Two of these hang a swinging link from the tip of a crane-like jib on a loader; 600 are needed a year. A 35 mm pin runs level through a boss 94 mm long on the jib, with one piece at each end of the boss. The link's bridge plate lies below, its top face 90 mm under the pin's axis; it measures 130 mm along the pin and 100 mm across it. The load hangs from a second pin, 176 mm below the first and square to it. The pair carries 16.3 kN, and a swinging load may throw all of it onto one side. The pin has a 50 mm head that bears on the outer face of one piece. Weather, grit and grease are normal.

At rest the load runs straight from the pin to the bridge, and a flat upright plate is enough for the sideways pull of a swing too. It is laser-cut from 15 mm S355. Two plates and the boss with 1 mm of play take up 125 mm of the bridge's 130, which leaves a land of only 2.5 mm outside each plate for the weld. That is too narrow for a sound fillet on 15 mm plate, so both long edges of the foot are bevelled 6 mm at 45°, and it is welded all round.

The top is a 34 mm radius round the bore, and the sides run straight down to a foot 68 mm wide. That leaves 16.5 mm of steel beside the 35 mm hole. With the whole load on one plate, the section through the bore sees 16,300 / (33 × 15) = 33 MPa. The foot is worked harder. The plates' middles lie 55 mm either side of the load, so all of it comes onto one plate when it pulls sideways with 16.3 × 55 / 176 = 5.1 kN. Taken at the pin's height, that bends the foot with 5,100 × 90 / (68 × 15² / 6) = 180 MPa. With 16 MPa of tension it makes 196 MPa, against a yield of 355. If the 3 mm between the bevels stays unfused, the seam sees 181 + 16,300 / (68 × 12) = 201 MPa. The 68 mm width also gives the pin's 50 mm head a full seat.

Welding pulls the two plates out of line, so the bores are finished through both together afterwards. A hole cut straight to 35 mm would leave nothing to bore, so the laser cuts it to 32 mm, which leaves 1.5 mm all round. The program has the finished hole. The plate is symmetrical and serves on either side.

The part in FreeCAD (millimetres):

```python
"""Upper cheek."""

import FreeCAD as App
import Part
from FreeCAD import Vector

BRIDGE_DROP = 90
UPPER_T = 15
UPPER_R = 34
UPPER_BEVEL = 6                               # along both sides of the foot, for the weld
TIP_PIN_D = 35                                # the finished bore; the laser cuts it to 32

right = Vector(UPPER_R, 0, 0)
left = Vector(-UPPER_R, 0, 0)
foot_left = Vector(-UPPER_R, -BRIDGE_DROP, 0)
foot_right = Vector(UPPER_R, -BRIDGE_DROP, 0)

outline = Part.Wire([
    Part.Arc(right, Vector(0, UPPER_R, 0), left).toShape(),
    Part.LineSegment(left, foot_left).toShape(),
    Part.LineSegment(foot_left, foot_right).toShape(),
    Part.LineSegment(foot_right, right).toShape(),
])
cheek = Part.Face(outline).extrude(Vector(0, 0, UPPER_T))
cheek = cheek.cut(Part.makeCylinder(TIP_PIN_D / 2, UPPER_T + 2, Vector(0, 0, -1)))

foot_edges = [e for e in cheek.Edges
              if abs(e.CenterOfMass.y + BRIDGE_DROP) < 1e-4 and abs(e.Length - 2 * UPPER_R) < 1e-4]
cheek = cheek.makeChamfer(UPPER_BEVEL, foot_edges)

result = cheek
Part.show(result)
```
